This is the lower lid of a steering servo that sits in a 28.5 × 14.7 mm pocket in a toy car. It closes the motor bay, keeps the motor pushed up and clamps the leads. Heights run from the screw heads' outer faces, z = 0; x from the middle.

- Middle case, from z 6.5 up: 28.2 × 14.2 mm outside, with a step 27.3 × 13.3, 0.6 deep.
- Four screws at x ±12.3, y ±5.3: shank 1.4, head 2.3 across and 0.7 high.
- Motor, x −6.8: can 12 mm across, end z 2.2; rear nose 4 mm across, end z 1.5; tags at y ±4.2 down to z 1.3.
- Capacitor beside it, lowest point z 1.25.
- Five 0.8 mm leads, pitch 0.82, leave at the +x seam. The jaw above them lies at z 6.84; squeeze them 15% to hold a 10 N tug.

Dust must stay out. We need 200,000 a year.

Everything here is set by what hangs down from above. The floor runs from z 0.15 to 1.15, which clears the motor's tags by 0.15 mm and leaves the screw heads slightly proud. A pocket in it clears the capacitor, the lowest of these, by 0.30 mm.

The motor's length varies, so a hard stop would rattle or jam. Three small ridges under its nose reach z 1.65 and crush by 0.15 mm as the screws close. Cans of this kind can vary by 0.1 mm either way, and with only 0.04 mm of crush, a motor more than 0.04 mm short would never touch the ridges. At 0.15 mm, the shortest motor still has 0.05 mm of crush. The longest has 0.25 mm, so the ridges are only 0.1 mm wide at the crest, to let it crush them. A motor 0.1 mm long also brings the capacitor, which is soldered to its tags, down to z 1.15, level with the floor. So the floor has its pocket there, 4 × 5 mm and 0.2 mm deep, at x −0.2; 0.8 mm of plastic stays under it.

Each corner has an open recess for a screw head. The floor rises over it, so 1.0 mm of plastic stays under the head.

A lip 27.1 × 13.1 mm enters the case's step with 0.1 mm a side and makes a stepped path against dust. At the cable end a jaw 2.4 mm long stops at z 6.16, so the gap is 0.68 mm for 0.8 mm leads. Its ends are rounded so as not to cut them.

It is moulded in PBT-GF30, which stays stiff under the screws. All features open up or down, so the tool needs no side core.

The part in build123d (millimetres):

```python
"""Bottom cover."""

import math
from build123d import *

LENGTH = 28.2  # at the lower seam, where the draft leaves the case largest
WIDTH = 14.2
CORNER_R = 0.8
DRAFT = 0.5
SLOPE = math.tan(math.radians(DRAFT))
WALL = 1.0
INSIDE_R = 0.3
LOWER_SEAM = 6.5
SEAM_BREAK = 0.1
LIP_H = 0.6  # stepped joint at the seam
SKIRT = 0.45  # the outer step of that joint
LIP_PLAY = 0.1  # a side
CRUSH = 0.15  # of a ridge that gives way at assembly; more than the 0.1 by which a motor can be short
SMALL_LEAD_IN = 0.15
DECK_Z, DECK_T = 18.2, 1.0  # top and thickness of the middle case's deck; the motor is pushed up against its underside
RELIEF_W, MOTOR_PLAY = 4.6, 0.15  # the side walls stand back from the motor's can, by that much a side
BASE_Z = 0.15  # the screw heads stand out of the underside by that much
FLOOR_Z = BASE_Z + WALL
RIDGE_R, RIDGE_L, RIDGE_W, RIDGE_LEAN = 1.4, 1.2, 0.57, 25  # under the motor; the lean leaves 0.1 across the crest
BASE_EDGE_R = 0.3
HEAD_RECESS = 3.3
SCREW_X, SCREW_Y = 12.3, 5.3
HEAD_H = 0.7
SCREW_CLEAR_D = 1.5
LIP_POST_R = 1.48
SCREWS = [(i * SCREW_X, j * SCREW_Y) for i in (-1, 1) for j in (-1, 1)]
MOTOR_CENTRES, CENTRES = 6.65, 7.145
OUTPUT_X = 7.0
PIN_X = OUTPUT_X - CENTRES
MOTOR_X = PIN_X - MOTOR_CENTRES
MOTOR_D = 12.0
MOTOR_L = 15.0
NOSE_H = 0.7
TAG_L = 0.9
CAPACITOR_X = 6.6  # from the motor's axis
CAPACITOR_POCKET_L, CAPACITOR_POCKET_W, CAPACITOR_POCKET_DEPTH = 4.0, 5.0, 0.2  # a long motor brings the capacitor down to the floor
MOTOR_Z = DECK_Z - DECK_T
TAG_JOINT_Z = MOTOR_Z - MOTOR_L - TAG_L / 2
WAYS = 5
LEAD_D, LEAD_PITCH = 0.8, 0.82
NOTCH_W, NOTCH_H = WAYS * LEAD_PITCH + 0.3, 0.85 * LEAD_D  # squeezes the ribbon by 15%, as strain relief
JAW_L, JAW_R = 2.4, 0.3  # the two jaws of that grip, rounded at both ends
JAW_X = LENGTH / 2 - JAW_L
ON_BASE = (Align.CENTER, Align.CENTER, Align.MIN)


def level(z):
    """A sketch plane at height z, for features that rise."""
    return Plane.XY.offset(z)


def hanging(z):
    """The same, for features that hang down."""
    return Plane((0, 0, z), x_dir=(1, 0, 0), z_dir=(0, 0, -1))


def case_outline(z, inset):
    """The case's outline at height z, that far inside its outline at the lower seam."""
    with BuildSketch(level(z)) as outline:
        RectangleRounded(LENGTH - 2 * inset, WIDTH - 2 * inset, max(CORNER_R - inset, INSIDE_R))
    return outline.sketch


def hollow(inset, post_r, depth):
    """The room inside the walls, from its mouth at z = 0 upward, with a post round each corner screw."""
    reach = 2.0

    def is_corner(edge):
        """Along the ceiling, or upright where a post meets a wall."""
        x, y, z = edge.center()
        return z > depth - INSIDE_R or z > INSIDE_R and (abs(x) > SCREW_X + INSIDE_R or abs(y) > SCREW_Y + INSIDE_R)

    with BuildPart() as room:
        with BuildSketch():
            Rectangle(LENGTH - 2 * inset, WIDTH - 2 * inset)
        extrude(amount=depth, taper=DRAFT)
        with BuildSketch(hanging(depth)):
            root_r = post_r + SLOPE * depth
            with GridLocations(2 * (SCREW_X + reach), 2 * (SCREW_Y + reach), 2, 2):
                RectangleRounded(2 * (reach + root_r), 2 * (reach + root_r), root_r)
        extrude(amount=depth, taper=DRAFT, mode=Mode.SUBTRACT)
        fillet(room.edges().filter_by(is_corner), INSIDE_R)
    return room.part


def motor_relief(depth):
    """Room for the round sides of the motor's can, from its mouth at z = 0 upward."""
    with BuildPart() as relief:
        with BuildSketch():
            RectangleRounded(RELIEF_W, MOTOR_D + 2 * (MOTOR_PLAY + SLOPE * depth), 2 * INSIDE_R)
        extrude(amount=depth, taper=DRAFT)
    return relief.part


def ribbon_way():
    """The gap between the jaws, centred on the seam at z = 0 and flared at both ends."""
    with BuildPart() as way:
        with BuildSketch(Plane.XZ):
            with Locations((JAW_X + JAW_L / 2, 0)):
                Rectangle(JAW_L + 2 * WALL, NOTCH_H + 2 * JAW_R)
                with GridLocations(0, NOTCH_H + WALL, 1, 2):
                    RectangleRounded(JAW_L + SEAM_BREAK, WALL, JAW_R, mode=Mode.SUBTRACT)
        extrude(amount=NOTCH_W / 2, both=True)
    return way.part


pad = HEAD_RECESS + WALL
with BuildPart() as cover:
    extrude(hanging(LOWER_SEAM) * case_outline(0, 0), amount=LOWER_SEAM - BASE_Z, taper=DRAFT)
    chamfer(cover.edges().group_by(Axis.Z)[-1], SEAM_BREAK)
    with BuildSketch():
        with GridLocations(LENGTH, WIDTH, 2, 2):
            RectangleRounded(2 * HEAD_RECESS, 2 * HEAD_RECESS, HEAD_RECESS - (LENGTH / 2 - SCREW_X))
    extrude(amount=HEAD_H, mode=Mode.SUBTRACT)
    fillet(cover.edges().group_by(Axis.Z)[0], BASE_EDGE_R)
    # Lip and hollow
    extrude(case_outline(LOWER_SEAM, SKIRT + LIP_PLAY), amount=LIP_H)
    chamfer(cover.edges().group_by(Axis.Z)[-1], SMALL_LEAD_IN)
    with Locations(Location((0, 0, LOWER_SEAM + LIP_H), (180, 0, 0))):
        add(hollow(WALL, LIP_POST_R, LOWER_SEAM + LIP_H - FLOOR_Z), mode=Mode.SUBTRACT)
        with Locations((MOTOR_X, 0)):
            add(motor_relief(LOWER_SEAM + LIP_H - TAG_JOINT_Z), mode=Mode.SUBTRACT)
    # The floor rises over each screw head's recess
    with BuildSketch(level(WALL)):
        with GridLocations(LENGTH - pad - WALL / 2, WIDTH - pad - WALL / 2, 2, 2):
            RectangleRounded(pad - WALL / 2, pad - WALL / 2, WALL)
    extrude(amount=HEAD_H)
    with Locations(*[(x, y, HEAD_H) for x, y in SCREWS]):
        way = LOWER_SEAM + LIP_H - HEAD_H
        Cone(SCREW_CLEAR_D / 2, SCREW_CLEAR_D / 2 + SLOPE * way, way, align=ON_BASE, mode=Mode.SUBTRACT)
    # Three ridges give way under the motor as the screws close the case, and keep it against the deck
    with BuildSketch(level(FLOOR_Z)):
        with Locations((MOTOR_X, 0)):
            with PolarLocations(RIDGE_R, 3):
                Rectangle(RIDGE_L, RIDGE_W)
    extrude(amount=MOTOR_Z - MOTOR_L - NOSE_H + CRUSH - FLOOR_Z, taper=RIDGE_LEAN)
    # Pocket in the floor under the capacitor
    with BuildSketch(hanging(FLOOR_Z)):
        with Locations((MOTOR_X + CAPACITOR_X, 0)):
            Rectangle(CAPACITOR_POCKET_L, CAPACITOR_POCKET_W)
    extrude(amount=CAPACITOR_POCKET_DEPTH, taper=DRAFT, mode=Mode.SUBTRACT)
    # Lower jaw of the ribbon's grip, and the notch in the lip
    with BuildSketch(level(FLOOR_Z)):
        draft = SLOPE * (LOWER_SEAM - FLOOR_Z)
        with Locations((JAW_X - draft, 0)):
            Rectangle(JAW_L + draft - SKIRT, NOTCH_W - 2 * (LIP_PLAY - draft), align=(Align.MIN, Align.CENTER))
    extrude(amount=LOWER_SEAM - FLOOR_Z, taper=DRAFT)
    with Locations((0, 0, LOWER_SEAM)):
        add(ribbon_way(), mode=Mode.SUBTRACT)
    with Locations((JAW_X + JAW_L / 2, 0, LOWER_SEAM - NOTCH_H / 2)):
        Box(JAW_L + 2 * WALL, NOTCH_W, NOTCH_H + LIP_H, align=ON_BASE, mode=Mode.SUBTRACT)

result = cover.part
```
